A robot's turret must be stopped mechanically if its base axis runs away with about 200 J. The stop stands in a reamed 16 mm H7 hole, 45 mm deep, in the grey iron base, 133 mm from the turning axis. An 8 mm hole runs on through the hole's floor. Measured up from the hole's mouth, a urethane sleeve for a 15 mm shank, 25 mm outside and 50 mm long, sits on the iron. A lug on the turret strikes the sleeve sideways, from 33 mm up to its top, and screw heads sweep past at 56 mm. The iron round the hole bears about 26 kN from such a blow and must never be what gives way; a damaged stop has to be replaceable. 300 are needed a year.

The stop should bend well before the iron breaks, so I size it as a fuse. A 15 mm shank has a plastic modulus of 15³/6 = 562 mm³. In tempered 42CrMo4, at about 900 MPa, it yields at 506 N m. The blow centres some 41 mm above the mouth, so that is 12 to 13 kN, half of what the seat bears. Taking 200 J then costs about 16 mm of bending, which a tough steel stands better than a fully hardened one.

The lower 45 mm is turned to 16.03 mm for a press fit and eases down to the shank in its last 2 mm, so the bend starts at the mouth. A 2 mm lead at the foot starts it in the hole. A punch through the 8 mm hole drives a bent pin out. At 98 mm overall it stands 53 mm proud: 3 mm past the sleeve and 3 mm below the screw heads.

The model, in build123d:

```python
"""J1 stop pin. z = 0 is its foot, 45 mm below the hole's mouth."""

from types import SimpleNamespace as Sizes
from build123d import *

J1_STOP = Sizes(r=133, d=16, tight=0.03, shank=15, length=98, sunk=45, punch=8, sleeve=25, sleeve_l=50, seat=110, boss=(115, 32), lug=(142, 143))  # boss: inner face, half width; lug: outer face, lower face


def turn(points, on=Location(), mode=Mode.ADD):
    revolve(on * Face(Wire.make_polygon([(r, 0, z) for r, z in points])), Axis(on.position, on.z_axis.direction), mode=mode)


def stop_pin_section():
    s = J1_STOP
    seat, shank = (s.d + s.tight) / 2, s.shank / 2
    return [(seat - 0.5, 0), (seat, 2), (seat, s.sunk - 2), (shank, s.sunk), (shank, s.length - 1), (shank - 1, s.length)]


with BuildPart() as pin:
    turn([(0, 0), *stop_pin_section(), (0, J1_STOP.length)])

result = pin.part
```
